Tentacles of a toy squid are chains of one repeated bend, which the owner pulls apart and refits to change the curve.

Datum: the centre of the first end face.

- The second face's centre is 20.9 mm along and 8.6 mm to the side, tilted 45 degrees.
- Each end takes half of a cross axle: 4.8 mm over 1.8 mm ribs, 15.8 mm long, acetal. It keys the next bend in quarter turns.
- The first end must also accept a round pin, 4.8 mm across and 4 mm long, with a 3.1 mm pilot to 7 mm. The pin turns with friction and slips out at 18 N.
- A seam between two bends must hold more than that.
- At most 18 mm across and 3.5 g.
- Mould slides travel only along the tool's square axes.
- 2.4 million a year.

The two faces fix a bend radius of 29.5 mm. At 15.6 mm across, a solid bend would weigh 4.6 g, so it becomes a tube with 1.2 mm outer walls and pockets round the axle holes.

Two inner walls, 4.7 mm apart at their gripping faces, pinch each axle by 0.1 mm. With an estimated 52 N and a friction of 0.2, a seam holds 52 × 2 × 0.2 = 21 N, above the pin's 18. The first hole starts with a round mouth, 4.3 mm deep, so the same walls brake the pin.

The second hole is tilted 45 degrees to the first, and no slide can follow it. Two slides in line share the work. The far one forms that hole's floor and sides, and the near one reaches through the tube and forms its roof. They meet on a tapered shut-off inside.

At this volume it has to be injection moulding. I use ABS, in a polished tool split in the plane of the bend.

The part in CadQuery (millimetres):

```python
"""Elbow. An eighth of a ring with a standard axle hole square to each end. It starts along +z and bends toward +x."""

import math
import cadquery as cq

PITCH = 8.0
SIDE_GAP = 0.1
WALL, RIB = 1.2, 1.0
LEAD_IN = 0.3
PLATE_DRAFT = 0.6
AXLE_D = 4.8
CROSS_D, CROSS_SLOT, CROSS_BORE = 4.92, 1.88, 3.14
AXLE_SEAT = 4.7  # two springy walls pinch an axle's or a pin's sides by 0.1
MARK_DEPTH = 0.2
ROOT_PIN_L = 4.0
ELBOW_D, ELBOW_R, ELBOW_ANGLE, ELBOW_EDGE = 15.6, 29.5, 45, 0.2
ELBOW_MARK_D, ELBOW_MARK_ANGLE = 1.0, 4
JAW_T, POST_T, LEDGE_X = 1.8, 1.3, 7.4  # inside an elbow: two walls carry the keys and pinch each axle with 52 N, which holds a seam with 21 N at a friction of 0.2
WEB_X, WEB_T, SHUT_OFF = 4.9, 1.1, 3  # the web between its two cores
MOUTH_W, CORE_L, BACK_POCKET_H, SIDE_POCKET_H, MIDDLE_FLOOR, SIDE_FLOOR = 3.6, 26.0, 14.5, 21.5, 6.5, 11.0


def cross(across, rib):
    """The four-ribbed section of an axle or of its hole."""
    return cq.Sketch().rect(2 * across, rib).rect(rib, 2 * across).circle(across / 2, mode="i").clean()


def pads(across):
    """Two broad pads that reach in along y to a circle."""
    return cq.Sketch().rect(CROSS_SLOT, across + RIB).circle(across / 2, mode="s")


def cross_hole(depth):
    """An axle hole from z = 0 up, a slip fit with a round middle."""
    bore = cq.Workplane("XY").circle(CROSS_BORE / 2).extrude(depth)
    return cq.Workplane("XY").placeSketch(cross(CROSS_D, CROSS_SLOT)).extrude(depth).union(bore)


ELBOW_SLOPE = 1 / math.tan(math.radians(ELBOW_ANGLE))
ELBOW_MARKS = [
    (ELBOW_R - ELBOW_R * math.cos(math.radians(angle)), ELBOW_R * math.sin(math.radians(angle)))
    for angle in (ELBOW_MARK_ANGLE, ELBOW_ANGLE - ELBOW_MARK_ANGLE)
]


def elbow_tube(diameter):
    return (
        cq.Workplane(cq.Plane((0, 0, 0), (-1, 0, 0), (0, 0, 1)))
        .circle(diameter / 2)
        .revolve(ELBOW_ANGLE, (-ELBOW_R, 0, 0), (-ELBOW_R, -1, 0))
    )


def elbow_skin():
    marks = (
        cq.Workplane("XZ", origin=(0, -ELBOW_D / 2, 0))
        .pushPoints(ELBOW_MARKS)
        .circle(ELBOW_MARK_D / 2)
        .extrude(MARK_DEPTH, both=True)
    )
    return elbow_tube(ELBOW_D).faces("%PLANE").edges().chamfer(ELBOW_EDGE).cut(marks)


def far(across, depth):
    """(x, z) of a point in an elbow's far axle hole: so far toward the outside of the bend, and so deep."""
    cos, sin = math.cos(math.radians(ELBOW_ANGLE)), math.sin(math.radians(ELBOW_ANGLE))
    radius = ELBOW_R + across
    return ELBOW_R - radius * cos - depth * sin, radius * sin - depth * cos


AXLE_STOP_Z = far(-AXLE_D / 2, PITCH - 2 * LEAD_IN)[1]  # the far axle's chamfer lands on the web
CORES_MEET = cq.Plane(
    (WEB_X - 2 * SIDE_GAP, 0, AXLE_STOP_Z),
    (0, 1, 0),
    (math.cos(math.radians(SHUT_OFF)), 0, math.sin(math.radians(SHUT_OFF))),
)
JAW_Y, KEY_Y, RIM = AXLE_SEAT / 2, CROSS_SLOT / 2, ELBOW_D / 2 - WALL - SIDE_GAP
MOUTH_H = ROOT_PIN_L + LEAD_IN


def elbow_near_hollow():
    """The near axle hole with a round mouth for the round pin, between two springy walls, and a pocket on every side of it.
    Its core runs on under the outside of the bend and forms the roof of the far hole."""
    key = KEY_Y + POST_T
    # Pockets beside, behind and before the hole
    beside = (
        cq.Sketch()
        .circle(RIM)
        .rect(ELBOW_D, 2 * (JAW_Y + JAW_T), mode="s")
        .push([(WEB_X + ELBOW_D / 2, 0)])
        .rect(ELBOW_D, ELBOW_D, mode="s")
        .reset()
    )
    behind = (
        cq.Sketch()
        .push([(-key - RIM / 2, 0)])
        .rect(RIM, CROSS_D + LEAD_IN)
        .reset()
        .circle(RIM, mode="i")
    )
    part = cq.Workplane("XY").placeSketch(beside).extrude(SIDE_POCKET_H, taper=PLATE_DRAFT)
    part = part.union(cq.Workplane("XY").placeSketch(behind).extrude(BACK_POCKET_H, taper=PLATE_DRAFT))
    part = part.union(
        cq.Workplane("XY")
        .moveTo((key + WEB_X) / 2, 0)
        .rect(WEB_X - key, CROSS_D + LEAD_IN)
        .extrude(CORE_L, taper=PLATE_DRAFT)
    )
    # The hole, its mouth, and a narrower core behind the axle's stop
    part = (
        part.union(cross_hole(PITCH))
        .union(cq.Workplane("XY").rect(2 * (key + RIB), CROSS_SLOT + LEAD_IN).extrude(CORE_L, taper=PLATE_DRAFT))
        .union(cq.Workplane("XY").circle(CROSS_D / 2).extrude(MOUTH_H))
        .union(cq.Workplane("XY").rect(2 * (key + RIB), MOUTH_W).extrude(MOUTH_H))
        .cut(cq.Workplane("XY").placeSketch(pads(AXLE_SEAT)).extrude(PITCH))
        .union(
            cq.Workplane("XY", origin=(0, 0, PITCH))
            .rect(CROSS_SLOT, AXLE_SEAT - WALL)
            .extrude(CORE_L - PITCH, taper=PLATE_DRAFT)
        )
    )
    # The rib that roofs the far hole
    x, z = far(CROSS_D / 2, 0)
    roof = (
        cq.Workplane("XZ")
        .polyline([(KEY_Y, z - (x - KEY_Y) * ELBOW_SLOPE), (x, z), (x, CORE_L), (KEY_Y - LEAD_IN, CORE_L)])
        .close()
        .extrude(KEY_Y, both=True)
    )
    return part.cut(roof).intersect(elbow_tube(ELBOW_D - 2 * WALL))


def elbow_far_hollow():
    """The far axle hole, square to its face, between the same two walls; and a pocket on each side of them.
    The mould's slides run in line, so this core forms the hole's floor and sides and leaves its roof to the near one."""
    back, side = WEB_X + WEB_T, JAW_Y + JAW_T
    part = cq.Workplane("XY", origin=(WEB_X - RIB, 0, AXLE_STOP_Z)).box(
        ELBOW_D, AXLE_SEAT, CORE_L - AXLE_STOP_Z, centered=(False, True, False)
    )
    # A ledge on each wall bears one of the axle's side ribs
    x, z = far(-KEY_Y, PITCH)
    ledge = [(x, z), (x, AXLE_STOP_Z), (LEDGE_X + SIDE_GAP, AXLE_STOP_Z), (LEDGE_X, z + (LEDGE_X - x) * ELBOW_SLOPE)]
    for y in (KEY_Y, -KEY_Y - JAW_Y):
        part = part.cut(cq.Workplane("XZ").workplane(offset=y).polyline(ledge).close().extrude(JAW_Y))
    # Pockets under the hole and beside it
    for x, width in ((back, CROSS_SLOT), (LEDGE_X + SIDE_GAP, AXLE_SEAT)):
        part = part.union(
            cq.Workplane("XY", origin=(0, 0, AXLE_STOP_Z))
            .moveTo(x + PITCH / 2, 0)
            .rect(PITCH, width)
            .extrude(-(AXLE_STOP_Z - MIDDLE_FLOOR), taper=PLATE_DRAFT)
        )
    pocket = (
        cq.Workplane("XY", origin=(0, 0, CORE_L))
        .polyline([(back, side), (ELBOW_D, side), (ELBOW_D, RIM), (back + JAW_T, RIM), (back, RIM - WALL)])
        .close()
        .extrude(-(CORE_L - SIDE_FLOOR), taper=PLATE_DRAFT)
    )
    part = part.union(pocket).union(pocket.mirror("XZ"))
    beyond_web = cq.Workplane(CORES_MEET).rect(4 * CORE_L, 4 * CORE_L).extrude(2 * CORE_L)
    return part.intersect(beyond_web).intersect(elbow_tube(ELBOW_D - 2 * WALL))


result = elbow_skin().cut(elbow_near_hollow()).cut(elbow_far_hollow())
```
